A chair's lift tube slides in a box that leans 15 degrees forward. This part is the box's rear wall. Heights run along the lift from where its axis meets the floor plate, widths from the middle.

- The side walls are of steel, 204 mm apart inside and 376 mm high. The floor plate is level.
- The tube's rear face is 70 mm behind the axis. Leave 5 mm.
- Four bronze guide screws, M20 × 1.5, bear on the tube at ±76 mm, 168 and 348 mm high. Each may push outward with 7.5 kN.
- A cable gland and a socket, both M16 × 1.5, sit at ±17 mm, 4 mm below the datum.
- A cover needs M4 threads at ±55 mm, 343 mm high, at 0 and 26 mm, and in the top edge at ±70 mm.
- A hand must reach two plugs inside, about 60 mm high.
- 300 a year.

Everything here lies in one plane, so the wall is a laser-cut plate, tapped and then welded in. Eight millimetres gives the M20 × 1.5 guides more than five turns of thread. Each guide sits 26 mm from a side wall's weld, so its 7.5 kN bends the plate over a short lever. I still choose S355 over mild steel for it.

For the plugs I cut a hatch 130 mm wide, from 35 to 130 mm high, with 20 mm corners. It passes a hand and ends well below the lower guides at 168 mm.

The plate is 204 mm wide and cut square at the foot. Since the box leans, only its inner edge touches the floor plate, and a gap of 2 mm opens at the outside, which takes the weld. The top edge has two blind M4 threads for the cover's lip.

The model, in build123d:

```python
"""Pedestal rear."""

from functools import cache
from math import radians, tan
from build123d import *

Y = Vector(0, 1, 0)
Z = Vector(0, 0, 1)
BOTH = (-1, 1)
PITCH = {3: 0.5, 4: 0.7, 5: 0.8, 6: 1, 8: 1.25, 10: 1.5, 12: 1.75, 20: 2.5}  # ISO 261 coarse
GLAND_X = 17
LEAN = 15
PEDESTAL = 220
PEDESTAL_T = 8
PEDESTAL_H = 376
PEDESTAL_SEAM = 333
LIFT_D = 140
LIFT_GAP = 5
GUIDE_TOP = 348
GUIDE_LOW = 187
GUIDE_X = 76
GUIDE_D = 20


def place(origin, z=Z, x=None):
    """The place whose z axis, and x axis if given, point those ways."""
    return Location(Plane(origin, z_dir=z) if x is None else Plane(origin, x_dir=x, z_dir=z))


def pin(points, way, d, length, mode=Mode.ADD):
    """Cylinders that start at the points and run along way."""
    with Locations(*[place(p, way) for p in points]):
        Cylinder(d / 2, length, align=(Align.CENTER, Align.CENTER, Align.MIN), mode=mode)


def hole(points, way, d, depth):
    pin(points, way, d, depth, Mode.SUBTRACT)


def tapped(points, way, d, depth):
    """Blind threads, drilled three pitches deeper."""
    hole(points, way, d, depth)
    hole(points, way, round(d - PITCH[d], 1), depth + 3 * PITCH[d])


def block(xs, ys, zs, mode=Mode.ADD):
    """A box between two values on each axis; one number stands for a centred size."""
    spans = [sorted(s) if isinstance(s, tuple) else (-s / 2, s / 2) for s in (xs, ys, zs)]
    with Locations(tuple((a + b) / 2 for a, b in spans)):
        Box(*(b - a for a, b in spans), mode=mode)


def outline(points, plane=Plane.XY):
    """A sketch through corners (u, v) or (u, v, radius)."""
    corners = [p[:2] for p in points]
    clockwise = sum(a[0] * b[1] - a[1] * b[0] for a, b in zip(corners, corners[1:] + corners[:1])) < 0
    with BuildSketch() as sketch:
        Polygon(*(corners[::-1] if clockwise else corners), align=None)
        for p in points:
            if len(p) > 2:
                fillet(sketch.vertices().sort_by_distance((*p[:2], 0))[0], p[2])
    return plane * sketch.sketch


def mirrored(half):
    """The corners of an outline that is symmetric about its v axis."""
    return half + [(-p[0], *p[1:]) for p in half[::-1]]


CORD_HOLE_Z = -4
SLOPE = tan(radians(LEAN))
WALL_Y = LIFT_D / 2 + LIFT_GAP
HATCHES = {-1: (110, 60, 170), 1: (130, 35, 130)}  # width, sill and head, in front and behind
LIP_SCREW_X = 70


def guide_heights(y):
    """The upper row of guides is square to the lift, the lower one level."""
    return GUIDE_TOP, GUIDE_LOW - y * SLOPE


def wall_guides(end):
    return [(s * GUIDE_X, z) for s in BOTH for z in guide_heights(end * LIFT_D / 2)]


def cover_studs(end):
    return [(s * 55, PEDESTAL_SEAM + 10) for s in BOTH] + [(0, HATCHES[end][1] - 9)]


def pedestal_wall(end, foot):
    """Front (-1) or rear wall, close to the tube and behind a cover; through its hatch a hand reaches the actuator's plugs"""
    width, sill, head = HATCHES[end]
    with BuildPart() as part:
        block(PEDESTAL - 2 * PEDESTAL_T, (foot, PEDESTAL_H), (0, PEDESTAL_T))
        extrude(outline(mirrored([(width / 2, sill, 20), (width / 2, head, 20)])), PEDESTAL_T, mode=Mode.SUBTRACT)
        hole(wall_guides(end), Z, GUIDE_D, PEDESTAL_T)
        hole(cover_studs(end), Z, 4, PEDESTAL_T)
        tapped([(s * LIP_SCREW_X, PEDESTAL_H, PEDESTAL_T / 2) for s in BOTH], -Y, 4, 9)
    return part.part


@cache
def make_pedestal_rear():
    with BuildPart() as part:
        add(pedestal_wall(1, -WALL_Y * SLOPE))
        hole([(s * GLAND_X, CORD_HOLE_Z) for s in BOTH], Z, 16, PEDESTAL_T)
    return part.part


result = make_pedestal_rear()
```
